We need the still column that carries the lower end of a flying toy's motor shaft. Take the flat seat in the cage's lower hub as zero, up positive.

Below zero the hub has a blind bore, 3.72 mm in diameter and 6.3 mm deep, with a shallow groove 3.88 mm in diameter centred at −3.2. The steel shaft is 1.2 mm thick and comes down from above to 16.1. It stands there on a 1.2 mm steel ball, which your part holds. In flight it lifts 0.4 mm and spins at about 22,000 rpm, guided sideways by your part. The propeller's hub ends at 21.9.

Pinching the toy puts 30 N down the shaft, and the column may lean slightly when that happens. It stands in the propeller's wash, so keep it slim. Greased, indoors, 300,000 pieces a year.

Acetal runs well against a greased steel shaft and moulds cleanly, so guide and column are one piece. The mould parts at the underside of the flange.

The column tapers from 4.3 to 3.8 mm and ends at 20.6, which is 1.3 mm under the propeller's hub. A long core pin hollows it from below, 2.1 narrowing to 1.7 mm, so the wall stays near 1.15 mm above the flange. The ball's seat is loaded most: 30 N / 1.02 mm² = 29 MPa, which acetal bears. Solid plastic 1.8 mm thick remains under the ball, which is pressed into a 1.14 mm seat.

The shaft is guided only in a short land of 1.4 mm bore. Above it the hole opens to 2.2 mm, so the column can lean without bending the shaft. The 3.8 mm shank presses into the hub, its small ring sits in the groove, and a 5 mm flange passes the load to the seat.

The part in FreeCAD (millimetres):

```python
"""Pivot bush. The column under the propeller. It stands still in the lower hub and carries the motor's shaft close to the motor.
Heights here are measured from the centre of the cage, 37.6 mm above the hub's flat seat; up is positive."""

import math

import FreeCAD as App
import Part
from FreeCAD import Vector

LOW_RING_FOOT = 37.6
PLATE_T = 0.3
THRUST_BALL_D, BALL_SEAT = 1.2, 1.14
LOW_BOSS_TOP = -LOW_RING_FOOT
LOW_BOSS_FLOOR = -43.9
COLUMN_D, COLUMN_TOP_D = 4.2, 3.9
BUSH_D = 3.8
BUSH_FLANGE_D = 5.0
BUSH_FLANGE_H = 0.8
BUSH_TOP, BUSH_BORE, BUSH_LAND, BUSH_MOUTH = -17.0, 1.4, 1.6, 2.2
HOLLOW_D, HOLLOW_TOP_D, HOLLOW_TOP = 2.1, 1.7, -24.5
BEAD_D, BEAD_Z, BEAD_H = 3.96, -40.8, 1.2
FLOOR_Z = 9.3
MOTOR_L = 20
MOTOR_NOSE = 0.5
SHAFT_L = 10
MOTOR_Z = FLOOR_Z - PLATE_T
NOSE_Z = MOTOR_Z - MOTOR_L - MOTOR_NOSE
SHAFT_TIP_Z = NOSE_Z - SHAFT_L


def bead(r):
    """The ring on the bush, and its groove, on a wall of radius r"""
    return (r, BEAD_Z - BEAD_H / 2), (r + (BEAD_D - BUSH_D) / 2, BEAD_Z), (r, BEAD_Z + BEAD_H / 2)


r, flange, bottom, shoulder = BUSH_D / 2, BUSH_FLANGE_D / 2, LOW_BOSS_FLOOR + 0.2, LOW_BOSS_TOP + BUSH_FLANGE_H
bore, seat, centre = BUSH_BORE / 2, BALL_SEAT / 2, SHAFT_TIP_Z - THRUST_BALL_D / 2

# Half section as (radius, height), from the bottom of the ball seat round the outside to the seat's rim
outside = [(0, centre - seat), (0, HOLLOW_TOP), (HOLLOW_TOP_D / 2, HOLLOW_TOP), (HOLLOW_D / 2, bottom), (r - 0.3, bottom), (r, bottom + 0.5), *bead(r), (r, LOW_BOSS_TOP), (flange, LOW_BOSS_TOP),
           (flange - 0.02, shoulder), (COLUMN_D / 2 + 0.05, shoulder), (COLUMN_TOP_D / 2 - 0.05, BUSH_TOP)]
# A funnel and a short land let the column lean without bending the shaft, whose tip stands on the ball
inside = [(BUSH_MOUTH / 2, BUSH_TOP), (bore, SHAFT_TIP_Z + BUSH_LAND), (bore, SHAFT_TIP_Z - 0.15), (seat, SHAFT_TIP_Z - 0.3), (seat, centre)]
points = [Vector(x, 0, z) for x, z in outside + inside]
middle = Vector(seat * math.sqrt(0.5), 0, centre - seat * math.sqrt(0.5))
ball_seat = Part.Arc(points[-1], middle, points[0]).toShape()

profile = Part.Face(Part.Wire(Part.makePolygon(points).Edges + [ball_seat]))
bush = profile.revolve(Vector(0, 0, 0), Vector(0, 0, 1), 360)

result = bush
Part.show(result)
```
